The parachute hatch of our target drone is a thin curved lid with a spruce spine down its middle. It needs five cross ribs, 600 a year, and I would like one drawing for all of them.

All heights are from the wing's chord plane. The lid's outside is an arc of 115 mm radius centred at height 181; its skin is 1.2 mm thick. The spine is 30 mm wide with its underside at 278. Below, the packed parachute reaches 230, and the bay's walls, 207 mm apart, end at 229.

At the front, two neighbouring ribs also hold a 5 mm latch pin that runs fore and aft on the centreline at height 262. A packed spring under the lid pushes up, so the hook pulls the pin down with 130 N. The pin is set during assembly to take up the latch's play. Outdoor use, with some fuel vapour.

Five equal flat ribs call for laser-cut sheet; 6 mm birch plywood, sealed, glues well to both lid and spine.

The top edge follows the lid 1.35 mm inside its surface, which is the skin plus an epoxy line. A notch 30.5 mm wide lets the rib sit up against the spine. The bottom is cut straight at height 250, 20 mm above the parachute. There the rib is about 181 mm wide, and it stays 21 mm above the bay's walls.

Every rib has the latch hole, though only two use it; that keeps one drawing. It is 5.3 mm across, so the 5 mm pin can be bedded in epoxy where the closed latch wants it. Each of the two ribs takes 65 N, or 2.2 MPa on 5 x 6 mm, with 9 mm of wood under the pin.

CAD program (CadQuery, mm):

```python
"""Hatch rib. The first two hold the latch pin. Drawn flat: X runs across the lid, Y is the height above the wing's chord plane."""

import cadquery as cq

SKIN = 1.2
BOND = 0.15  # epoxy line
PLAY = 0.25  # on each side of the spine in its notch
PLY = 6
RIDGE = 296
HALF_WIDTH = 213
RIDGE_CORNER = 0.54  # radius at ridge, as share of the half width
SPINE_WIDTH, SPINE_FOOT = 30, 278  # the lid's spine
LATCH_Z = 232
LATCH_R = 30

FITTED = SKIN + BOND


def sheet(x, y):
    return cq.Workplane("XY", origin=(x, y, -PLY / 2))


# The rib lies wholly within the ridge's corner circle
ridge_radius = HALF_WIDTH * RIDGE_CORNER
rib = sheet(0, RIDGE - ridge_radius).circle(ridge_radius - FITTED).extrude(PLY)

below = sheet(0, LATCH_Z + LATCH_R - 12 - 250).rect(500, 500).extrude(PLY)
spine_notch = sheet(0, SPINE_FOOT + 15).rect(SPINE_WIDTH + 2 * PLAY, 30).extrude(PLY)
latch_pin = sheet(0, LATCH_Z + LATCH_R).circle(2.65).extrude(PLY)

result = rib.cut(below).cut(spine_notch).cut(latch_pin)
```
